The lid of a fan's electronics, clamped between the fan's body and the bracket that carries it.
- Datum: bracket face z = 0, fan at +z, cable at +x.
- Four M5 bracket screws pass through on a 90 mm circle, 45° from x. They carry 4.35 kg and 1.9 N·m.
- The body is 101.5 mm across. Its sealing land lies at z = 5, with a 1.5 mm foam gasket to be squeezed to 1 mm. The land ends at 49.75 mm radius; the rim outside it comes to z = 4.2 and must not touch the lid.
- Four M2.5 pan-head screws (head 5 × 2.1 mm) go into the body at 46.7 mm radius, at 53°, 127°, 233° and 307°. Nothing may stand proud of z = 0.
- A rubber cable seal fills an opening from x = 31 to the rim, ±8.5 mm wide, growing to ±15 at x = 44.
- The 7.6 mm cable must be held against pull at x = 18.4, z = 10.8, by a bought saddle with M3 holes 16 mm apart.
- 20,000 a year.

The bracket screws must not crush the gasket, so the lid needs a hard path beside the soft one. Four pads round the screw pairs rise 1 mm from the 4 mm plate and bear on the body's land. The gasket fills the same 1 mm gap and stays at 33% squeeze however hard the screws are pulled.

A380 die casting gives pads, holes and cable cradle in one shot, with draft throughout and no machining. The M2.5 heads lie in 2.3 mm counterbores, 0.2 mm below the bracket face. Each counterbore opens into the M5 hole beside it.

Two bosses rise to z = 10.8 with cored holes for thread-forming screws. Between them a cradle is set 0.6 mm into the sheath's outline, so it bites when the saddle is tightened. The outer face also has three shallow fields, 0.5 mm deep.

The model, in CadQuery:

```python
"""Cover."""

import math

import cadquery as cq

HOUSING_R = 50.75
COVER_T = 4
MOUNT_R = 45
MOUNT_ANGLES = (45, 135, 225, 315)
COVER_SCREW_R = 46.7
COVER_SCREW_ANGLES = (53, 127, 233, 307)
COVER_SCREW_Z = 2.3
FIELD_DEPTH, DIMPLE_AT = 0.5, (12.5, 34.5)
NOTCH_X = 31
NOTCH_TIP = 8.5
NOTCH_KNEE = 44
NOTCH_HALF = 15
SLEEVE_AT = (37.5, 0, 5.7)
SLEEVE_RISE = 35
CABLE_D = 7.6
LAND_R = 49.75
GASKET_T = 1.5
SQUEEZE = 0.5
SEAL_Z = COVER_T + GASKET_T - SQUEEZE
CABLE_BEND = 28
CLAMP_W = 6
CLAMP_HOLES = 16
CLAMP_DEPTH = 8.4
CLAMP_BITE = 0.6
CLAMP_X = SLEEVE_AT[0] - CABLE_BEND * math.sin(math.radians(SLEEVE_RISE)) - CLAMP_W / 2
CLAMP_Z = SLEEVE_AT[2] + CABLE_BEND * (1 - math.cos(math.radians(SLEEVE_RISE)))


def polar(r, angle):
    return cq.Vector(r * math.cos(math.radians(angle)), r * math.sin(math.radians(angle)), 0)


def cones(r1, r2, height, spots):
    """Upright cones with their bases centred on the spots."""
    return cq.Workplane().newObject([cq.Solid.makeCone(r1, r2, height, p) for p in spots])


def slot(a, b, width, height, taper=0):
    """An upright slot whose round ends are centred on a and b."""
    mid, run = (a + b) * 0.5, b - a
    return (
        cq.Workplane()
        .center(mid.x, mid.y)
        .slot2D(run.Length + width, width, math.degrees(math.atan2(run.y, run.x)))
        .extrude(height, taper=taper)
    )


MOUNT_SPOTS = [polar(MOUNT_R, a) for a in MOUNT_ANGLES]
COVER_SCREW_SPOTS = [polar(COVER_SCREW_R, a) for a in COVER_SCREW_ANGLES]
CLAMP_SPOTS = [cq.Vector(CLAMP_X, side * CLAMP_HOLES / 2, CLAMP_Z) for side in (1, -1)]


def notch_plan(more=0):
    """The grommet's notch in the cover."""
    side = [
        (60, NOTCH_HALF + more),
        (NOTCH_KNEE - 0.25 * more, NOTCH_HALF + more),
        (NOTCH_X - more, NOTCH_TIP + 0.6 * more),
    ]
    other = [(x, -y) for x, y in side]
    return cq.Sketch().polygon([other[0], *side, *other[::-1]]).vertices("not >X").fillet(1)


def screw_pads():
    """Round each pair of screws the cover bears on the housing, metal on metal"""
    pads = cq.Workplane()
    for a, b in zip(MOUNT_SPOTS, COVER_SCREW_SPOTS):
        for p, width in ((a, 7.6), (b, 5)):
            pads = pads.union(slot(p, p * 1.2, width, COVER_T))
        pads = pads.union(slot(a, b, 4.6, COVER_T))
        corners = [(p.x, p.y) for p in (a, b, b * 1.2, a * 1.2)]
        pads = pads.union(cq.Workplane().polyline(corners).close().extrude(COVER_T))
    pads = pads.intersect(cq.Workplane().circle(LAND_R - 0.4).extrude(COVER_T))
    return (
        pads.faces(">Z").wires().toPending()
        .extrude(SEAL_Z - COVER_T, combine=False, taper=5)
    )


cover = cones(HOUSING_R - 0.2, HOUSING_R, COVER_T, [cq.Vector(0, 0, 0)])
# the gate is trimmed off here
cover = cover.cut(
    cq.Workplane("YZ", origin=(0.18 - HOUSING_R, 0, 0))
    .rect(2 * HOUSING_R, 2 * HOUSING_R)
    .extrude(-1)
)
cover = cover.union(screw_pads())
cover = cover.cut(cq.Workplane().placeSketch(notch_plan(0.1)).extrude(COVER_T, taper=3))

# two sectors and the middle field lie a little lower
sector = (
    cq.Sketch()
    .polygon([(0, 0), (32, 56), (-32, 56), (0, 0)])
    .circle(29.5, mode="s")
    .vertices()
    .fillet(2.5)
)
middle = cq.Sketch().circle(25.5).rect(22, 60, mode="i").vertices().fillet(2.5)
sector_field = cq.Workplane().placeSketch(sector).extrude(FIELD_DEPTH, taper=30)
for side in (0, 180):
    cover = cover.cut(sector_field.rotate((0, 0, 0), (0, 0, 1), side))
cover = cover.cut(cq.Workplane().placeSketch(middle).extrude(FIELD_DEPTH, taper=30))
cover = cover.cut(cones(3.6, 2.8, 1.5, [cq.Vector(*DIMPLE_AT)]))

cover = cover.cut(cones(3, 2.7, SEAL_Z, MOUNT_SPOTS))
cover = cover.cut(cones(3, 2.75, COVER_SCREW_Z, COVER_SCREW_SPOTS))
cover = cover.cut(cones(1.8, 1.45, SEAL_Z, COVER_SCREW_SPOTS))
# each counterbore opens into the mounting hole beside it
for a, b in zip(MOUNT_SPOTS, COVER_SCREW_SPOTS):
    cover = cover.cut(slot(a, b, 2.6, COVER_SCREW_Z, taper=6))

high = CLAMP_Z - COVER_T  # a cradle between two bosses takes the cable clamp
cover = cover.union(
    cq.Workplane(origin=(CLAMP_X, 0, COVER_T)).rect(4.4, CLAMP_HOLES).extrude(high, taper=3)
)
cover = cover.union(cones(3.6, 3.2, high, [p - cq.Vector(0, 0, high) for p in CLAMP_SPOTS]))
cover = cover.edges(
    cq.selectors.BoxSelector(
        (CLAMP_X - 5, -CLAMP_HOLES, COVER_T - 0.1), (CLAMP_X + 5, CLAMP_HOLES, COVER_T + 0.1)
    )
).fillet(0.8)
# Cored holes for the cable clamp's thread-forming screws
cover = cover.cut(
    cones(1.26, 1.44, CLAMP_DEPTH, [p - cq.Vector(0, 0, CLAMP_DEPTH) for p in CLAMP_SPOTS])
)
cover = cover.cut(
    cq.Workplane("YZ", origin=(CLAMP_X, 0, CLAMP_Z + CLAMP_BITE))
    .circle(CABLE_D / 2)
    .extrude(CLAMP_W / 2, both=True)
)

result = cover
```
